On the right of the forearm runs the belt that tilts the spray gun. It needs a removable, airtight cover, as slim as possible, because this end of the arm reaches into the workpiece.

Origin: the tilt axis on the forearm's right face; x toward the gun, z up. The face ends in R40 about the origin, widens backward along tangents to R200 arcs centred on (−125, ±152), and stops at x = −224 with R6 corners at z = ±48. There are nine M3 threads, 7 mm deep: (−218.6, ±42.6), (−116, ±43.6), (−52, ±39.4), (10.4, ±34.3) and (35.8, 0).

Pulleys and shaft ends stand 5.5 mm out of the face. A 1.5 mm sponge gasket has to end up 1 mm thick. Purge pressure is at most 2.2 kPa; thinner is used for cleaning. The cover must be earthed through its seat. 300 a year.

Slimness sets the section. Pulleys stand 5.5 mm out; the inside of the cover lies 8 mm out, which leaves 2.5 mm of running room. With a 3.5 mm wall the outside comes to 11.5 mm from the forearm's face.

A sand casting in A356 gives this tapering dish with its screw lugs in one piece, and 300 a year do not pay for a pressure die. The sides lean 12°, so the pattern draws easily and the edge has no steep step to collect paint.

The long rim needs close support for the gasket, and the nine threads give it. Round each screw a land 5.2 mm across and 1 mm high touches the bare forearm. It sets the gasket's squeeze and earths the cover.

The heads sit in scallops open to the edge, only 5 mm above the rim. M3 × 12 screws then enter the forearm by 6 mm.

CAD program (CadQuery, mm):

```python
"""Right forearm cover.

z = 0 is its rim, 1 mm off the forearm's face, and z points away from the forearm; x runs toward the gun and y up.
The tilt axis stands at x = 320, y = 0.
"""

import math
import cadquery as cq

FOREARM = 320  # x of the tilt axis
STOCK = 2.5  # overrun of the cutters
SKIM = 1.5  # left on the lands and under the screw heads for machining
GASKET_GAP = 1  # height of the lands
LAND = 5.2  # bare ring round each screw hole of a cast cover: it locates the gasket, sets its squeeze and earths the cover
CLEAR = 3.4
HEAD = 5.5


def normals(circles):
    """Direction, in radians, of the outward normal of the tangent that leaves each circle (x, y, r), going anticlockwise."""
    return [math.atan2(b[1] - a[1], b[0] - a[0]) - math.acos((a[2] - b[2]) / math.dist(a[:2], b[:2])) for a, b in zip(circles, circles[1:] + circles[:1])]


def outline(circles, inset=0.0, least=4.0):
    """The wire round those circles and their tangents, drawn in by inset; no corner then gets tighter than least."""
    ways, arcs = normals(circles), []
    for (x, y, r), before, after in zip(circles, ways[-1:] + ways, ways):
        radius = r - inset
        half = (after - before) % (2 * math.pi) / 2
        if inset > 0 and radius < least:
            shift = (least - radius) / (1 + math.cos(2 * half))
            x -= shift * (math.cos(before) + math.cos(after))
            y -= shift * (math.sin(before) + math.sin(after))
            radius = least
        arcs.append([cq.Vector(x + radius * math.cos(t), y + radius * math.sin(t), 0) for t in (before, before + half, after)])
    edges = []
    for arc, then in zip(arcs, arcs[1:] + arcs[:1]):
        edges += [cq.Edge.makeThreePointArc(*arc), cq.Edge.makeLine(arc[2], then[0])]
    return cq.Wire.assembleEdges(edges)


def drafted(wire, height, draft, edge):
    """An outline raised from z = 0 with draft, its far edge rounded."""
    return cq.Workplane("XY").add(wire).toPending().extrude(height, taper=draft).faces(">Z").edges().fillet(edge)


def scalloped(circles, inset, spots, r):
    """An outline drawn in by inset, that gives way to a blended boss at each spot."""
    face = cq.Sketch().face(outline(circles, inset)).push(spots).circle(r, mode="s").reset().clean()
    return face.faces().val().outerWire().offset2D(-3)[0].offset2D(3)[0]


def notch_cut(x, y, way, r, floor, height):
    """The scallop in a cover's side over a screw: a cone that runs out to the nearest edge."""
    far_x, far_y = x + 14 * math.cos(math.radians(way)), y + 14 * math.sin(math.radians(way))
    flare = r + height * math.tan(math.radians(3))
    sections = [
        outline([(x, y, radius), (far_x, far_y, radius + 3)]).moved(cq.Location(cq.Vector(0, 0, z)))
        for radius, z in ((r, floor), (flare, floor + height))
    ]
    return cq.Solid.makeLoft(sections, True)


ELBOW_FRONT = 94
NECK_HALF = 48  # half height of the elbow's front and of the forearm
FORE_X = ELBOW_FRONT + 2
WRIST_R = 40
FORE_SIDE = [(FORE_X + 6, 6 - NECK_HALF, 6), (195, 200 - NECK_HALF, 200), (FOREARM, 0, WRIST_R), (195, NECK_HALF - 200, 200), (FORE_X + 6, NECK_HALF - 6, 6)]
# x, y and the direction of the nearest edge in degrees; the screws lie 4.2 inside the outline
FORE_SCREWS = [(x, s * y, s * way) for x, y, way in ((101.4, 42.6, 135), (204, 43.6, 87.366), (268, 39.4, 86.175), (330.4, 34.3, 73.132)) for s in (-1, 1)] + [(355.8, 0, 0)]

height = 10.5
wall = 3.5
edge = 2.5
lug = 5  # under a screw's head
draft = 12
notch = HEAD / 2 + 2
stock = GASKET_GAP + SKIM
spots = [(x, y) for x, y, way in FORE_SCREWS]

# Skin of the cover
skin = drafted(outline(FORE_SIDE), height, draft, edge)
for x, y, way in FORE_SCREWS:
    skin = skin.cut(cq.Workplane(obj=notch_cut(x, y, way, notch, lug + SKIM, height)))

# Core of the cover
mouth = scalloped(FORE_SIDE, wall + 0.5, spots, notch + wall)
core = drafted(mouth, height + stock - wall, 5, 2).translate((0, 0, -stock))
shell = skin.cut(core)

# A land round each screw
lands = cq.Workplane("XY", origin=(0, 0, -GASKET_GAP)).pushPoints(spots).circle(LAND / 2).extrude(GASKET_GAP)
shell = shell.union(lands)

# Spot faces and clearance holes
heads = cq.Workplane("XY", origin=(0, 0, lug)).pushPoints(spots).circle((HEAD + 1.5) / 2).extrude(2 * STOCK)
holes = cq.Workplane("XY", origin=(0, 0, lug)).pushPoints(spots).circle(CLEAR / 2).extrude(-(lug + GASKET_GAP + STOCK))
result = shell.cut(heads).cut(holes)
```
